Closes a greased spur gearbox on a rover's axle and holds one end of three shafts. Two a year; runs warm, in grit.

Datum: output axis on the joint face; x, z across it, y outward.
- 684 bearings (9 × 4) at (24.56, −3.45) and (46.09, 2.72), from y 0 to 4, up to 180 N each.
- 6800 bearing (19 × 5) at (0, 0), from y 3 to 8. Its outer end centres an axle tube with a recess 2.6 deep.
- The tube's three M3 bolts pass through on radius 25.5 at 85°, 215° and 300°.
- Cover screws, ST2.9: (66, −9), (35, 42).
- Dowels, 3 mm, standing 5 out of the case: (−20, 15.5), (66.5, 14.5).
- Case rim: outside radii 24 round the output axis, 21.5 round each of the other two shafts and 19.5 round the motor at (48.04, 25.04), with a flat pad at z 28.

Gear centres depend on where the bearing seats lie, so I mill this from acetal, with all seats cut in one set-up. Acetal machines cleanly and shrugs off grease. At 180 N a 684 seat carries only 180/(9 × 4) = 5 MPa.

The tube's recess sets the thickness. The 6800 ends at y 8, so a 5.5 mm plate leaves it standing 2.5 mm proud, enough to centre the tube without bottoming. The same 5.5 mm leaves 1.1 mm behind the blind 684 seats, after a 0.4 mm relief that keeps the turning inner ring off the plastic. The small seats are 0.03 under size and the large one 0.06, because the plastic loosens as it warms.

Dowel holes are 3.03, a free fit, so the cover lifts off while the pins stay in the case. Bolts and screws get 3.2 mm holes. The outline follows the case's rim, with bosses blended in. A round cap, 26 across and 3 high with a sunk ring, stands opposite the motor.

The model, in OpenSCAD:

```openscad
// Gear cover. The joint face, y 0 in the brief, lies at y = 34.5 here; x and z are the same.

$fn = 180;

CLEAR = 3.2;
EDGE = 0.3;
MODULE = 0.8;
PINION_TEETH = 12;
WHEEL_TEETH = 44;
SPOOL_TEETH = 50;
STAGE_ANGLES = [-8, 16, 85];  // from the axle to the second shaft, on to the first shaft, on to the motor
STAGE_CENTRES = [for (teeth = [SPOOL_TEETH, WHEEL_TEETH, WHEEL_TEETH]) MODULE * (PINION_TEETH + teeth) / 2];
SECOND_AT = polar(STAGE_CENTRES[0], STAGE_ANGLES[0]);
FIRST_AT = SECOND_AT + polar(STAGE_CENTRES[1], STAGE_ANGLES[1]);
MOTOR_AT = FIRST_AT + polar(STAGE_CENTRES[2], STAGE_ANGLES[2]);
CASE_SPLIT = 34.5;
CASE_WALL = 5.5;
CASE_TO = CASE_SPLIT + CASE_WALL;
CASE_LOBES = [[[0, 0], 24], [SECOND_AT, 21.5], [FIRST_AT, 21.5], [MOTOR_AT, 19.5]];  // centre, outside radius
CASE_BOLTS = [for (a = [85, 215, 300]) polar(25.5, a)];
CASE_SCREWS = [[66, -9], [35, 42]];
CASE_BOSS_R = 4.5;
CASE_BLEND = 6;
CASE_DOWELS = [[-20, 15.5], [66.5, 14.5]];
DOWEL_D = 3;
DOWEL_FIT = 0.03;
DOWEL_BOSS_R = 4;
CAP_D = 26;
CAP_H = 3;
CAP_RECESS = [7, 20, 1];  // the ring sunk in the cap: inside, outside, depth
PINION_SEAT = 9 - 0.03;  // seats in plastic under size
PINION_SEAT_H = 4;
SPOOL_SEAT = 19 - 0.06;
RELIEF_D = 7;  // under the inner ring of a 684
RELIEF_H = 0.4;
PAD_X = -24;
PAD_TOP = 28;
PAD_R = 2;
EPS = 0.01;

function polar(r, a) = r * [cos(a), sin(a)];

// An x-z profile, extruded from one y to another.
module slab(from, to) {
    translate([0, to, 0])
        rotate([90, 0, 0])
            linear_extrude(to - from)
                children();
}

// The place at a point of the x-z plane at y whose z points along y (way 1) or against it (way -1).
module facing(at, y, way) {
    translate([at[0], y, at[1]])
        rotate([-90 * way, 0, 0])
            children();
}

module circles(places, r) {
    for (at = places)
        translate(at)
            circle(r);
}

// The outside of gear case and cover: a lobe round each shaft, screw bosses, and the flat pad at z 28.
module case_outline() {
    offset(r = -CASE_BLEND)
        offset(r = CASE_BLEND) {
            for (lobe = CASE_LOBES)
                translate(lobe[0])
                    circle(lobe[1]);
            circles(concat(CASE_BOLTS, CASE_SCREWS), CASE_BOSS_R);
            circles([CASE_DOWELS[1]], DOWEL_BOSS_R);
            hull() {
                polygon([[PAD_X, 0], [0, 0], [CASE_BOLTS[0][0], PAD_TOP]]);
                translate([PAD_X + PAD_R, PAD_TOP - PAD_R])
                    circle(PAD_R);
            }
        }
}

// The blind seat of a 684 bearing, relieved under the inner ring.
module pinion_seat() {
    r = PINION_SEAT / 2;
    rotate_extrude()
        polygon([
            [0, -EPS], [r + EDGE, -EPS], [r + EDGE, 0], [r, EDGE], [r, PINION_SEAT_H],
            [RELIEF_D / 2, PINION_SEAT_H], [RELIEF_D / 2, PINION_SEAT_H + RELIEF_H],
            [0, PINION_SEAT_H + RELIEF_H]
        ]);
}

// The seat of a 6800 bearing, from its mouth through the wall.
module spool_seat() {
    r = SPOOL_SEAT / 2;
    rotate_extrude()
        polygon([
            [0, -EPS], [r + EDGE, -EPS], [r + EDGE, 0], [r, EDGE],
            [r, CASE_WALL + EPS], [0, CASE_WALL + EPS]
        ]);
}

module gear_cover() {
    difference() {
        union() {
            slab(CASE_SPLIT, CASE_TO)
                case_outline();
            slab(CASE_TO - EPS, CASE_TO + CAP_H)  // cap over the motor pinion
                translate(MOTOR_AT)
                    circle(d = CAP_D);
        }
        slab(CASE_TO + CAP_H - CAP_RECESS[2], CASE_TO + CAP_H + EPS)
            translate(MOTOR_AT)
                difference() {
                    circle(d = CAP_RECESS[1]);
                    circle(d = CAP_RECESS[0]);
                }
        for (at = [FIRST_AT, SECOND_AT])
            facing(at, CASE_SPLIT, 1)
                pinion_seat();
        facing([0, 0], CASE_TO, -1)
            spool_seat();
        slab(CASE_SPLIT - EPS, CASE_TO + EPS) {
            circles(CASE_DOWELS, (DOWEL_D + DOWEL_FIT) / 2);
            circles(concat(CASE_BOLTS, CASE_SCREWS), CLEAR / 2);
        }
    }
}

gear_cover();
```
